A spring balancer helps lift a robot's arm: a rod pulls a piston down a barrel against two nested springs. You have the end that the rod leaves by.

Datum is the face of the barrel's flange, positive into the barrel. The flange is 264 mm round with four flats, 232 across, and has eight M10 threads on a 242 mm circle, 11° either side of each corner. The barrel's bore is 203.6 mm. The outer spring (194 outside, 154 inside) must seat at +8 mm, the inner (144 and 112) at +85. Together they press with 5.1 to 17.4 kN.

The rod is 38.1 mm thick and strokes about 260 mm. It needs a bronze bush, 47.6 × 50.8 long, and a wiper, 50.8 × 8. Its end flange, 94 mm across, draws in as far as +30 mm. Air must get in and out. Dusty hall; 300 a year.

The rod's flange has to draw in to +30 mm, so bush and wiper must lie deeper. I put them in a nose that reaches up inside the springs, which costs the balancer no length.

The nose steps with the springs: 150 mm guides the outer one and 108 mm the inner, each with 4 mm of play. Their seats lie at the foot of each step. A 203.44 mm spigot centres the cover in the barrel.

From outside, a 100 mm recess goes in to +32 mm, 2 mm past the rod flange's last position. Behind it come the wiper's seat and the bush's.

The plate is 28 mm thick, with the barrel flange's flats. Eight sunk M10 screws share 17.4 kN, 2.2 kN each. An 8 mm hole, 84 mm from the axis, vents the barrel. It comes out in the outer spring's seat, under the end coil, which covers 77 to 97 mm and would shut a plain hole. So the seat has a groove 10 mm wide and 4 mm deep, milled from the hole out to the spigot's edge, where nearly 5 mm stay open between coil and barrel.

Cut from bar, most of a 264 mm blank would become chips. So it is sand-cast in ductile iron, nose down, with a cored bore, then turned on both sides, drilled and milled. The heavy middle may hide voids, so the first castings are sectioned.

The model, in CadQuery:

```python
"""Balancer cover. z = 0 is the plate's outer face, 28 mm outside the brief's datum, and z runs into the barrel.
COVER_AT, OUTER_SEAT, INNER_SEAT and GUIDE_END count from the pin at the balancer's rod end."""

import math
import cadquery as cq

CLEAR = {3: 3.4, 4: 4.5, 5: 5.5, 6: 6.6, 8: 9, 10: 11, 12: 13.5, 16: 17.5}
LEAD_IN = 1
WIDE_SLIP = 0.16
BARREL_D, BARREL_WALL, BLOCK, BLOCK_D = 222.25, 9.525, 232, 264  # cylinder tube, welded into two end blocks
HONED = 0.2  # comes off its wall after welding, which draws the bore in under the seams
BARREL_BORE = BARREL_D - 2 * (BARREL_WALL - HONED)
COVER_AT = 122
COVER_T = 28
COVER_CIRCLE = 242
OUTER_SEAT, INNER_SEAT, GUIDE_END, BUSH_D, BUSH_L, WIPER = 158, 235, 255, 47.6, 50.8, (50.8, 8)
OUTER_SPRING, INNER_SPRING = (194, 20, 11, 797), (144, 16, 15, 665)  # outside, wire, active coils, free length


def polar(radius, angle):
    return (radius * math.cos(math.radians(angle)), radius * math.sin(math.radians(angle)))


COVER_BOLTS = [polar(COVER_CIRCLE / 2, corner + off) for corner in range(45, 360, 90) for off in (-11, 11)]
COVER_RECESS = 60
RECESS_D, ROD_HOLE_D = 100, 41
BUSH_AT = COVER_RECESS + WIPER[1]
BUSH_END = BUSH_AT + BUSH_L
BUSH_LEAD = (WIPER[0] - BUSH_D) / 4
OUTER_GUIDE, INNER_GUIDE = (outside - 2 * wire - 4 for outside, wire, *_ in (OUTER_SPRING, INNER_SPRING))
COVER_LEVELS = [at - COVER_AT for at in (OUTER_SEAT, INNER_SEAT, GUIDE_END)]
VENT_AT, VENT_GROOVE = 84, (10, 4)  # the vent hole's distance from the axis, and the groove at its inner end: wide, deep
COVER_SINK = (17.5, 11)

spigot_r = (BARREL_BORE - WIDE_SLIP) / 2
outer_seat, inner_seat, top = COVER_LEVELS

# half sections, (radius, z), upward; every corner that stands out is chamfered
outside = [
    (BLOCK_D / 2 - LEAD_IN, 0),
    (BLOCK_D / 2, LEAD_IN),
    (BLOCK_D / 2, COVER_T - LEAD_IN),
    (BLOCK_D / 2 - LEAD_IN, COVER_T),
    (spigot_r, COVER_T),
    (spigot_r, outer_seat - LEAD_IN),
    (spigot_r - LEAD_IN, outer_seat),
    (OUTER_GUIDE / 2, outer_seat),
    (OUTER_GUIDE / 2, inner_seat - LEAD_IN),
    (OUTER_GUIDE / 2 - LEAD_IN, inner_seat),
    (INNER_GUIDE / 2, inner_seat),
    (INNER_GUIDE / 2, top - LEAD_IN),
    (INNER_GUIDE / 2 - LEAD_IN, top),
]
inside = [
    (RECESS_D / 2 + LEAD_IN, 0),
    (RECESS_D / 2, LEAD_IN),
    (RECESS_D / 2, COVER_RECESS),
    (WIPER[0] / 2 + LEAD_IN, COVER_RECESS),
    (WIPER[0] / 2, COVER_RECESS + LEAD_IN),
    (WIPER[0] / 2, BUSH_AT),
    (BUSH_D / 2 + BUSH_LEAD, BUSH_AT),
    (BUSH_D / 2, BUSH_AT + BUSH_LEAD),
    (BUSH_D / 2, BUSH_END),
    (ROD_HOLE_D / 2 + LEAD_IN, BUSH_END),
    (ROD_HOLE_D / 2, BUSH_END + LEAD_IN),
    (ROD_HOLE_D / 2, top - LEAD_IN),
    (ROD_HOLE_D / 2 + LEAD_IN, top),
]

cover = (
    cq.Workplane("XZ")
    .polyline(outside + inside[::-1])
    .close()
    .revolve(360, (0, 0, 0), (0, 1, 0))
)

# the block's four flats
cover = cover.intersect(cq.Workplane("XY").workplane(offset=-1).rect(BLOCK, BLOCK).extrude(top + 2))

cover = (
    cover.faces("<Z")
    .workplane(origin=(0, 0, 0))
    .pushPoints(COVER_BOLTS)
    .cboreHole(CLEAR[10], *COVER_SINK)
)
cover = cover.faces("<Z").workplane(origin=(0, 0, 0)).pushPoints([(VENT_AT, 0)]).hole(8)  # vents the barrel


def vent_groove():
    """It leads the air from the vent hole out from under the outer spring's end coil."""
    (wide, deep), seat, edge = VENT_GROOVE, COVER_LEVELS[0], BARREL_BORE / 2 + 1
    return (
        cq.Workplane("XY")
        .workplane(offset=seat - deep)
        .moveTo(edge, wide / 2)
        .lineTo(VENT_AT, wide / 2)
        .threePointArc((VENT_AT - wide / 2, 0), (VENT_AT, -wide / 2))
        .lineTo(edge, -wide / 2)
        .close()
        .extrude(deep + 1)
    )


result = cover.cut(vent_groove())
```
